Front shell of a toy robot's head; 200,000 a year. x is from the middle, y from the wheel axle (front negative), z from the floor.

The styled head is 90 wide, z 63 to 130, with its face rim at y −28.3. It meets the rear shell at y 2.5, stepping forward to y −13 above z 113 to 116. Four 2.3 mm screws from behind, at x ±20, z 80 and 115.5, join the shells at y −11.

A face tray lies 2.8 inside the rim, its back at y −22.6, with 2.5 mm pegs at x ±20, z 71 and 122. Its posts reach back to a board of 60 × 24 at z 100.5, y −16.2.

The seams trap two ear pads (28.6 across, z 91.7; flange 32.2 at x ±38.4, with a key 11.2 wide that stands 1.5 out of its front edge) and a crown pad (34 × 7, y −13; flange 37.6 × 10.6 at z 125.4).

The body grips a neck of 20 × 16 about y 2.5, over a flange at z 58.3 to 60.3; wires pass inside. A child pushes the face's top back with 50 N.

A visible double-curved shell in this number is injection moulded; ABS takes knocks and a good surface. The wall is 2 mm, and everything inside is drawn along y, so that the core pulls out to the rear. Outside, the nick under each ear is 0.4 mm deep and closed in front and behind, so it would lock in the front half of the tool; each nick needs a side slide.

The face is a recess whose floor is a 2 mm frame. An opening of 71 × 52 mm lets the tray's posts through to the board. The frame has 2.7 mm holes for the tray's pegs, which can be staked behind it. Four tabs, 8 mm wide, reach into the opening and carry the screw bosses, 4.7 mm across with 1.9 mm pilots.

At the seam the wall is rebated to take the rear shell's lip, which lines the halves up. Half-notches and pairs of ribs hold the pads' flanges without screws. Each ear's key lies between its two ribs, so that the pad can't turn.

Half of the neck and its flange is moulded on, with 2.2 mm walls round the wires. The 50 N push gives 50 × 67 = 3.4 N m there, shared with the rear half; this is to be tested.

CAD program (FreeCAD, mm):

```python
"""Head front."""

import math
import FreeCAD as App
import Part
from FreeCAD import Vector

WALL = 2.0
DRAFT = 0.6  # ribs, bosses and bores
GAP = 0.2  # between mouldings that lie in each other
SIDES = (1, -1)
X, Y, Z = Vector(1, 0, 0), Vector(0, 1, 0), Vector(0, 0, 1)
PILOT_D = 1.9
BOSS_D = 4.7
HEAD_Z = 92
HEAD_OUTLINE = [(0, 63), (14, 63.2), (25, 63.8), (33, 65.5), (39, 70.2), (42.6, 77.5), (44.5, 85.5), (45, 93),
                (44.4, 103), (42.5, 113.5), (39.6, 121), (33.8, 126.4), (25, 128.7), (14, 129.7), (0, 130)]
HEAD_ROWS = [(-46, 43.7, 64.1, 128.6, 0), (-38, 44, 63.85, 129.1, 0), (-30, 44.3, 63.6, 129.5, 0), (-21, 44.6, 63.3, 129.85, 0),
             (-13, 44.85, 63.1, 130, 0.1), (-5, 45.1, 62.9, 129.7, 0.6), (2.5, 45.25, 62.8, 129.1, 1.1), (10, 45, 63, 128.1, 1.3),
             (17, 44.5, 63.4, 126.6, 1.4), (24, 43.6, 64.1, 124.7, 1.4), (30, 42.2, 65.3, 122.4, 1.3), (35.5, 39.7, 67.4, 119.4, 1.2),
             (40, 35.8, 70.6, 115.4, 1), (43.3, 30, 75, 110.3, 0.8), (45.4, 22.5, 79.8, 105, 0.6), (46.5, 14, 85, 99.8, 0.4)]
FACE_ROW, CORNER_ZS = HEAD_ROWS[2], (120, 127)
FACE_Y, BEVEL, RIM = -28.3, 1.9, 2.6
SEAM_Y, CROWN_Y, STEP_LOW, STEP_HIGH, STEP_R = 2.5, -13, 113, 116, 2.5  # the seam steps forward above the ears
LIP, LIP_PLAY = 1.1, 0.16
MASK_Y = -23.7
MASK_T = 1.1
LEDGE_Y = MASK_Y + MASK_T
FRAME_Y = LEDGE_Y + WALL
FRAME_X, FRAME_ZS, FRAME_R, FRAME_TAB = 35.5, (70.5, 122.5), 14, 8  # opening behind the face tray, which is called mask here
HEAD_SCREW_X = 20
STAKES = [(s * HEAD_SCREW_X, z) for s in SIDES for z in (71, 122)]
STAKE_D = 2.5
HEAD_SCREWS, HEAD_SCREW_Y = [(s * HEAD_SCREW_X, z) for s in SIDES for z in (80, 115.5)], -11
EAR_Z = 91.7
EAR_D = 28.6
EAR_ROOT = 38.4
PAD_FLANGE = 1.8
PAD_FLANGE_T = 1.2
EAR_RIBS = 6.5
CROWN_RIBS = 6.5
RIB_TIP = 1.4
CROWN = (34, 7)
CROWN_ROOT = 125.4
NICK_FLOOR, NICK_YS = [(37.8, 69.3), (39.1, 70.9)], (-8.2, -4.7)  # the nick under each ear: x, z
NECK_X, NECK_Y, NECK_WALL, NECK_FLANGE, NECK_ZS = 10, 8, 2.2, 2.5, (58.3, 60.3)


def slope(degrees):
    return math.tan(math.radians(degrees))


def span(middle, size):
    return middle - size / 2, middle + size / 2


def unit(v):
    return v * (1 / v.Length)


def slab(xs, ys, zs):
    return Part.makeBox(*(abs(b - a) for a, b in (xs, ys, zs)), Vector(min(xs), min(ys), min(zs)))


def rounded(block, radius, way):
    """The block with its edges along way rounded."""
    edges = [e for e in block.Edges if abs(e.tangentAt(e.FirstParameter).dot(way)) > 0.99]
    return block.makeFillet(radius, edges)


def post(at, way, d, length, draft=DRAFT):
    """A round post or hole that is d across at its start, and widens by the draft along way."""
    if not draft:
        return Part.makeCylinder(d / 2, length, Vector(*at), way)
    return Part.makeCone(d / 2, d / 2 + length * slope(draft), length, Vector(*at), way)


def pilot(mouth, way, depth):
    """The cored hole for a thread-forming screw."""
    return post(mouth, way, PILOT_D, depth, -DRAFT)


def along_y(xs, zs, start, end, draft=DRAFT):
    """The rectangle in x and z, standing at start, drawn to end; it narrows by the draft."""
    (x0, x1), (z0, z1) = sorted(xs), sorted(zs)
    (y0, a), (y1, b) = sorted([(start, 0), (end, abs(end - start) * slope(draft))])
    return Part.makeWedge(x0 + a, y0, z0 + a, z0 + b, x0 + b, x1 - a, y1, z1 - a, z1 - b, x1 - b)


def prism(corners, way):
    return Part.Face(Part.makePolygon(corners + corners[:1])).extrude(way)


def spline(points, knots):
    curve = Part.BSplineCurve()
    curve.interpolate(Points=points, PeriodicFlag=True, Parameters=knots)
    return Part.Wire([curve.toShape()])


def tangents(ring):
    return [unit(ring[(j + 1) % len(ring)] - p) + unit(p - ring[j - 1]) for j, p in enumerate(ring)]


def skin(rings, axis, inset, knots):
    """A smooth solid through rings of points that follow each other along axis, lying inset under them."""
    wires, last = [], len(rings) - 1
    for i, ring in enumerate(rings):
        ways = [b - a for a, b in zip(rings[max(i - 1, 0)], rings[min(i + 1, last)])]
        points = [p + unit(way.cross(about)) * inset for p, way, about in zip(ring, ways, tangents(ring))]
        if i in (0, last):
            level = ring[0].dot(axis) - (inset if i == last else 0)
            points = [p + axis * (level - p.dot(axis)) for p in points]
        wires.append(spline(points, knots))
    return Part.makeLoft(wires, True, False, False, 8)


def within(bound, features):
    """Ribs and bosses, cut off where they leave the bound."""
    return [solid for feature in features for solid in feature.common(bound).Solids]


HEAD_RING = HEAD_OUTLINE[::-1] + [(-x, z) for x, z in HEAD_OUTLINE[1:-1]]
HEAD_KNOTS = [0.0]
for a, b in zip(HEAD_RING, HEAD_RING[1:] + HEAD_RING[:1]):
    HEAD_KNOTS.append(HEAD_KNOTS[-1] + math.dist(a, b))


def head_ring(y, half, bottom, top, tuck):
    wide, low, high = max(x for x, _ in HEAD_OUTLINE), HEAD_OUTLINE[0][1], HEAD_OUTLINE[-1][1]
    rise = lambda z: (top - HEAD_Z) / (high - HEAD_Z) if z > HEAD_Z else (bottom - HEAD_Z) / (low - HEAD_Z)
    reach = lambda z: half - tuck if CORNER_ZS[0] < z < CORNER_ZS[1] else half
    return [Vector(x * reach(z) / wide, y, HEAD_Z + (z - HEAD_Z) * rise(z)) for x, z in HEAD_RING]


def head_skin(inset):
    return skin([head_ring(*row) for row in HEAD_ROWS], Y, inset, HEAD_KNOTS)


def face_prism(*levels):
    """The outline of the face, ruled through levels (y, inset)."""
    ring = head_ring(*FACE_ROW)
    inward = [unit(Y.cross(way)) for way in tangents(ring)]
    return Part.makeLoft([spline([p + Y * (y - p.y) + n * inset for p, n in zip(ring, inward)], HEAD_KNOTS)
                          for y, inset in levels], True, True)


def behind_seam(overlap=0):
    """All that lies behind the head's stepped seam."""
    corners = [(SEAM_Y, 0), (120, 0), (120, 200), (CROWN_Y, 200), (CROWN_Y, STEP_HIGH), (SEAM_Y, STEP_LOW)]
    solid = prism([Vector(-100, y - overlap, z - overlap) for y, z in corners], X * 200)
    edges = [e for e in solid.Edges
             if abs(e.CenterOfMass.x) < 1 and HEAD_Z < e.CenterOfMass.z < STEP_HIGH + 1]
    return solid.makeFillet(STEP_R, edges)


def head_ribs():
    """The ribs whose notches hold the flanges of ear and crown pads."""
    root = FRAME_Y - 1
    ears = [along_y((s * (EAR_ROOT - 2.3), s * 50), span(EAR_Z + k * EAR_RIBS, RIB_TIP), SEAM_Y - EAR_D * 0.4, root, -DRAFT)
            for s in SIDES for k in SIDES]
    crown = [along_y(span(s * CROWN_RIBS, RIB_TIP), (CROWN_ROOT - 2.2, 135), CROWN_Y - CROWN[1] / 4, root, -DRAFT)
             for s in SIDES]
    return ears + crown


def neck():
    """Half of the neck and of its flange, which the body closes round."""
    collar = along_y((-NECK_X, NECK_X), (NECK_ZS[0] + 0.5, HEAD_OUTLINE[0][1] + 0.6), SEAM_Y, SEAM_Y - NECK_Y)
    flange = along_y(span(0, 2 * (NECK_X + NECK_FLANGE)), NECK_ZS, SEAM_Y, SEAM_Y - (NECK_Y + NECK_FLANGE))
    return [collar, flange]


def head_notches():
    """Openings that lie in the seam: ears, crown, and the cable way in the neck."""
    play, cuts = GAP / 2, []
    for s in SIDES:
        root = (s * (EAR_ROOT - play), SEAM_Y, EAR_Z)
        cuts += [post(root, X * s, EAR_D + GAP, 12, 0), post(root, X * s, EAR_D + 2 * PAD_FLANGE + GAP, PAD_FLANGE_T + GAP, 0)]
    for more, top in ((GAP, 135), (GAP + 2 * PAD_FLANGE, CROWN_ROOT + PAD_FLANGE_T + play)):
        cuts.append(rounded(slab(span(0, CROWN[0] + more), span(CROWN_Y, CROWN[1] + more), (CROWN_ROOT - play, top)), 2, Z))
    cuts.append(along_y(span(0, 2 * (NECK_X - NECK_WALL)), (NECK_ZS[0] - 1, 68), SEAM_Y + 2, SEAM_Y - (NECK_Y - NECK_WALL)))
    return cuts[0].fuse(cuts[1:]).removeSplitter()


def nick(side):
    corners = [*NICK_FLOOR, *((70, z) for _, z in NICK_FLOOR[::-1])]
    return prism([Vector(side * x, NICK_YS[0], z) for x, z in corners], Y * (NICK_YS[1] - NICK_YS[0]))


shell = head_skin(0)
shell = shell.common(face_prism((FACE_Y, BEVEL), (FACE_Y + 2 * BEVEL, -BEVEL), (SEAM_Y + 5, -BEVEL)))
shell = shell.cut(behind_seam())
shell = shell.cut(head_skin(WALL).common(slab((-60, 60), (FRAME_Y, 60), (50, 140))))
shell = shell.cut(head_skin((WALL - LIP_PLAY) / 2).common(behind_seam(LIP + GAP)))

# recess for the face tray, and the opening behind it
shell = shell.cut(face_prism((FACE_Y - 1, RIM - 0.1), (LEDGE_Y, RIM + 0.05)))
opening = rounded(slab((-FRAME_X, FRAME_X), (LEDGE_Y, FRAME_Y), FRAME_ZS), FRAME_R, Y)
for x, z in HEAD_SCREWS:  # tabs that carry the bosses
    reach = (z + FRAME_TAB / 2, 60) if z < HEAD_Z else (z - FRAME_TAB / 2, 135)
    opening = opening.cut(rounded(slab(span(x, FRAME_TAB), (LEDGE_Y, FRAME_Y), reach), 3, Y))
shell = shell.cut([opening] + [post((x, LEDGE_Y, z), Y, STAKE_D + GAP, WALL, 0) for x, z in STAKES])

ribs = within(head_skin(WALL * 0.7), head_ribs())
bosses = [post((x, HEAD_SCREW_Y, z), -Y, BOSS_D, HEAD_SCREW_Y - FRAME_Y + 0.5) for x, z in HEAD_SCREWS]
shell = shell.fuse(ribs + neck() + bosses).removeSplitter()
shell = shell.cut([pilot((x, HEAD_SCREW_Y, z), -Y, HEAD_SCREW_Y - FRAME_Y - 0.5) for x, z in HEAD_SCREWS])
shell = shell.cut([head_notches()] + [nick(s) for s in SIDES])

result = shell
Part.show(result)
```
